Copper jaws that grip a fuse cap lose their spring when warm, so a separate piece must keep them pressed, at 14 to 20 N each. The jaws form a U of 0.8 mm copper, 4.5 mm wide. Measured from the inner face of its back, with the cap's axis as centre line, the outer faces lie 6.05 mm either side at the back and close to 5.75 mm near the tips, at least 7.1 mm forward; a 10.3 mm cap spreads each tip by 0.2 mm. Behind the copper there is 0.65 mm of room, and 15.2 mm across. The yearly number is 240,000.

With only 0.65 mm behind the copper, a coil is out, so I wrap a second U round the first: strip 0.5 mm thick and 4 mm wide, a little narrower than the jaws. Just beyond the bends its legs stand about 0.3 mm clear of the copper, and they lean in to touch only near their tips, 6.6 mm forward, where the push does most good.

At 20 N the lever to the back is 7.65 mm, and the stress is 20 x 7.65 / (4 x 0.5² / 6) = about 920 MPa. Soft stainless would stay bent at that, so it has to be hard-rolled 301. Such strip cracks in tight bends; the inner radius is therefore 2 mm, four times the thickness.

The piece is blanked along the grain and folded on a multi-slide, which bends the legs further in than they sit, to preload them. The force depends on that angle and has to be measured on first parts.

The part in build123d (millimetres):

```python
"""Backing spring."""

from build123d import *

FUSE_D = 10.3
CLIP_T = 0.8
JAW_GRIP = 0.2
BACKING_T = 0.5
BACKING_W = 4
BACKING_R = 2
BACKING_L = 6.6


def both_legs(leg):
    return [(x, -z) for x, z in leg[::-1]] + leg


def backing_line():
    """Middle line of one leg; its tip is drawn a tenth into the jaw."""
    jaw = FUSE_D / 2 - JAW_GRIP + CLIP_T + BACKING_T / 2
    return [(-CLIP_T - BACKING_T / 2, jaw + 0.9), (BACKING_L, jaw - 0.1)]


plane = Plane.XZ
points = both_legs(backing_line())
radius = BACKING_R
thickness = BACKING_T
width = BACKING_W

with BuildPart() as bent:
    with BuildLine(plane) as middle:
        FilletPolyline(*points, radius=radius + thickness / 2)
    with BuildSketch(Plane(middle.wire() @ 0, x_dir=plane.z_dir, z_dir=middle.wire() % 0)):
        Rectangle(width, thickness)
    sweep()

result = bent.part
```
